Beginners fly this drone indoors, so its front left rotor needs a guard that clips to the arm. Datum: rotor axis at the arm's underside, x outward, y toward the tail, z up.

- Blade tips run at 59.5 mm radius, z 18.7. No blade comes below z 16.
- Shield at least 115° of the circle, centred 8.5° from x toward y.
- The motor pod is 18.6 mm across and 6 mm high, with a nose out to x 13.6. The beam is 9 mm wide and 8.6 mm high, along y 2.6.
- A leg under the nose, at most 9.2 mm wide between x 7.4 and 12.5, tapers to the floor. The guard goes on from below, over it.
- A separate clasp closes over the beam at x −21.6. Its 1.2 x 10 mm pin lies 8.4 mm from the beam's middle toward y, at z 7.2, and its eye is 5.6 mm long. It hooks under the far edge, 6.05 mm from the middle at z −1.5.
- Withstand 8 N level at the middle.
- 100,000 a year, light.

ABS, injection moulded, is light and tough and bends before it breaks.

A cradle with 1.3 mm walls and 0.15 mm of play takes the pod and part of the beam from below. Its floor is open under the pod and for the leg. A saddle 12 mm long carries the clasp's two hinge lugs. Pushed inward or up at the rim, the guard bears on the pod and the clasp, which are far apart. Pushed down, it is held by the clasp and the saddle alone, so it can tilt: any play under the clasp grows at least eightfold at the rim's middle.

The rim is an oval of 3.8 x 3.2 mm over 127°, level with the blade tips. Its centre is at 74.2 mm radius, so 12.8 mm remains between rim and tips for bending. Two spokes stay low under the blades and rise steeply only outside the tips. They are 3.2 mm wide, and their depth falls from 5.6 mm at the cradle to 2.8 mm near the rim, as the bending moment does. They widen where they join the rim.

I estimate that the rim's middle starts to yield at 11 N, which is still to be tested. The free ends are weaker.

CAD program (CadQuery, mm):

```python
"""Front left guard. The origin is the arm's hinge axis at the arm's underside; the rotor axis, the brief's datum, lies at x 65.8, y -4.7. The axes point the same way."""

import math
import cadquery as cq

DRAFT = 0.7
BEAM_W = 9
BEAM_H = 8.6
POD_R = 9.3
LEG_NOSE = 13.6
HINGE, MOTOR, HEADING, OFFSET = (29, -33.5), (88, -63), -22.5, -2.1
GUARD, RIM, SPLAY = -14, 74.2, (0, 10)
GUARD_GAP, GUARD_WALL, GUARD_Z, CRADLE_H = 0.15, 1.3, -1.5, 4.5
RIM_SECTION, RIM_Z, RIM_HALF, SPOKE_HALF = (1.9, 1.6), 18.7, 63.4, 44.5  # the rim stands at the height of the blade tips
SPOKE_ROOT = (10, 1.5)  # radius and height at which a spoke leaves the cradle
SPOKE_KNEES = [(14, 2.4, 12), (4.6, RIM_Z, 5)]  # it stays low under the blades and rises outside their tips: way from the rim, height, radius
SPOKE_HALF_W, SPOKE_HALF_H, SPOKE_BLEND = 1.6, (2.8, 2.5, 1.4), (5, 2.6)  # half depths at cradle, knee and rim; length and added half width of the blend into the rim
COLLAR_X, COLLAR_LONG, CHEEK_H, LUG_T = -21.6, 12, 7, 1.8  # from the motor along the beam
CLASP_PIN = (8.4, 7.2)
CLASP_PIN_SEAT = 1.19
CLASP_PIN_LONG = 10
CLASP_EYE = 1.7


def rounded(at, a, b, r):
    """Start, middle and end of the arc that rounds a corner between the directions a and b."""
    half_turn = a.getAngle(b) / 2
    reach = r * math.tan(half_turn)
    return at - a * reach, at + (b - a).normalized() * (r / math.cos(half_turn) - r), at + b * reach


def chain(arcs):
    """A wire through arcs (start, middle, end), joined by lines; it ends where the last arc starts."""
    edges = []
    for (start, middle, end), following in zip(arcs, arcs[1:]):
        if (end - start).Length > 1e-5:
            edges.append(cq.Edge.makeThreePointArc(start, middle, end))
        if (following[0] - end).Length > 1e-5:
            edges.append(cq.Edge.makeLine(end, following[0]))
    return cq.Wire.assembleEdges(edges)


def outline(corners, inset=0.0, z=0.0, least=0.25):
    """A wire at height z through counterclockwise corners (x, y, radius), drawn in by inset; round corners keep the least radius."""
    points, arcs = [cq.Vector(x, y, z) for x, y, _ in corners], []
    for before, at, after, (_, _, radius) in zip(points[-1:] + points, points, points[1:] + points[:1], corners):
        a, b = (at - before).normalized(), (after - at).normalized()
        tip = at + cq.Vector(-a.y - b.y, a.x + b.x, 0) * (inset / (1 + a.dot(b)))
        r = max(radius - math.copysign(1, a.cross(b).z) * inset, min(radius, least)) if radius else 0
        arcs.append(rounded(tip, a, b, r))
    return chain(arcs + arcs[:1])


def rect(x, y, wide, long, r=0.0):
    return [(x + i * wide / 2, y + j * long / 2, r) for i, j in ((-1, -1), (1, -1), (1, 1), (-1, 1))]


def polar(r, angle, centre=(0, 0)):
    return centre[0] + r * math.cos(math.radians(angle)), centre[1] + r * math.sin(math.radians(angle))


def tangent(centre, r, heading):
    """The line that touches a circle lying to its left."""
    return polar(r, heading - 90, centre), heading


def crossings(lines):
    """Corners where each line ((point, heading), radius) meets the next."""
    corners = []
    for ((p, a), radius), ((q, b), _) in zip(lines, lines[1:] + lines[:1]):
        ux, uy = polar(1, b)
        corners.append((*polar(((q[0] - p[0]) * uy - (q[1] - p[1]) * ux) / math.sin(math.radians(b - a)), a, p), radius))
    return corners


def prism(corners, z0, z1, inset=0.0, draft=DRAFT):
    """A drafted extrusion: the outline holds at z0 and draws in toward z1."""
    lean = abs(z1 - z0) * math.tan(math.radians(draft))
    return cq.Workplane(obj=cq.Solid.makeLoft([outline(corners, inset, z0), outline(corners, inset + lean, z1)], True))


def spoke_path(root, tip):
    """A spoke's middle line between two points in plan."""
    inward = (root - tip).normalized()
    start, end = root + cq.Vector(0, 0, SPOKE_ROOT[1]), tip + cq.Vector(0, 0, RIM_Z)
    knees = [tip + inward * way + cq.Vector(0, 0, z) for way, z, _ in SPOKE_KNEES]
    points = [start, *knees, end]
    arcs = [
        rounded(at, (at - before).normalized(), (after - at).normalized(), r)
        for before, at, after, (_, _, r) in zip(points, knees, points[2:], SPOKE_KNEES)
    ]
    return chain([(start, start, start), *arcs, (end, end, end)])


def spoke(root, tip, stations=30):
    """Deep at the root and round the knee, slimmer up to the rim, into which it blends."""
    path, (deep, knee, slim), (blend, flare) = spoke_path(root, tip), SPOKE_HALF_H, SPOKE_BLEND
    sections, riser, length = [], RIM_Z + SPOKE_KNEES[1][0], path.Length()
    across = (tip - root).cross(cq.Vector(0, 0, 1))
    for k in range(stations + 1):
        left = length * (1 - k / stations)
        high = slim + (knee - slim) * left / riser if left < riser else knee + (deep - knee) * (left - riser) / (length - riser)
        wide = SPOKE_HALF_W + flare * max(0, 1 - left / blend) ** 2
        across_it = cq.Plane(path.positionAt(k / stations), across, path.tangentAt(k / stations))
        circle = cq.Wire.makeCircle(1, cq.Vector(0, 0, 0), cq.Vector(0, 0, 1))
        ellipse = circle.transformGeometry(cq.Matrix([[0, wide, 0, 0], [-high, 0, 0, 0], [0, 0, 1, 0]]))
        sections.append(ellipse.moved(cq.Location(across_it)))
    return cq.Workplane(obj=cq.Solid.makeLoft(sections))


dx, dy = MOTOR[0] - HINGE[0], MOTOR[1] - HINGE[1]
pod = polar(math.hypot(dx, dy), math.degrees(math.atan2(dy, dx)) - HEADING)
collar = (pod[0] + COLLAR_X, OFFSET)  # where the guard's collar sits on the beam's middle line
seat = (*collar, 0)
half = BEAM_W / 2 + GUARD_GAP
middle = GUARD - HEADING  # heading of the middle of the rim

# round the pod, from the beam's forward edge to its rearward edge
cradle_plan = crossings([
    (tangent(collar, BEAM_W / 2, 0), 5),
    (tangent(pod, POD_R, -55), POD_R),
    (tangent(pod, POD_R, 24), 3),
    (tangent(pod, LEG_NOSE, 90), 3),
    (tangent(pod, POD_R, 156), POD_R),
    (tangent(pod, POD_R, 188), 10),
    (tangent(collar, BEAM_W / 2, 180), 0),
    (tangent(collar, COLLAR_LONG / 2 + 4, 270), 0),
])

rim = (
    cq.Workplane("XZ")
    .moveTo(RIM, RIM_Z)
    .ellipse(*RIM_SECTION)
    .revolve(2 * RIM_HALF, (0, 0), (0, 1))
    .faces("%PLANE")
    .edges()
    .fillet(1.2)
    .rotate((0, 0, 0), (0, 0, 1), middle - RIM_HALF)
    .translate((*pod, 0))
)

part = prism(cradle_plan, GUARD_Z, CRADLE_H, inset=-GUARD_GAP - GUARD_WALL - 0.05)
part = part.union(prism(rect(0, 0, COLLAR_LONG, 2 * (half + GUARD_WALL) + 0.2), GUARD_Z, CHEEK_H).translate(seat))
for angle, splay in zip((-SPOKE_HALF, SPOKE_HALF), SPLAY):
    root = cq.Vector(*polar(SPOKE_ROOT[0], middle + angle + splay, pod), 0)
    tip = cq.Vector(*polar(RIM, middle + angle, pod), 0)
    part = part.union(spoke(root, tip))
part = part.union(rim)

# the arm's bed, open under the pod
part = part.cut(prism(cradle_plan, 0, CHEEK_H + 1, inset=-GUARD_GAP, draft=-DRAFT))
part = part.cut(prism(rect(-COLLAR_LONG / 2 - 5, 0, 10, 20), GUARD_Z - 1, CHEEK_H + 1, draft=-DRAFT).translate(seat))
under_pod = cq.Workplane("XY", origin=(*pod, GUARD_Z - 1))
part = part.cut(under_pod.circle(POD_R - 1.5).extrude(2 - GUARD_Z))
part = part.cut(
    under_pod.polyline([(5, 5.9), (LEG_NOSE - 0.6, 3.1), (LEG_NOSE - 0.6, -3.1), (5, -5.9)]).close().extrude(2 - GUARD_Z)
)

# hinge lugs
y, z = CLASP_PIN
for end in (1, -1):
    x = end * (CLASP_PIN_LONG - LUG_T - 0.3) / 2
    lug = rect(x, (half + 0.4 + y + CLASP_EYE) / 2, LUG_T + 0.1, y + CLASP_EYE - half - 0.4, 0.4)
    part = part.union(prism(lug, GUARD_Z, BEAM_H - 0.1, draft=0.55).translate(seat))
part = part.cut(
    cq.Workplane("YZ", origin=seat).moveTo(y, z).circle(CLASP_PIN_SEAT / 2).extrude(COLLAR_LONG, both=True)
)

result = part
```
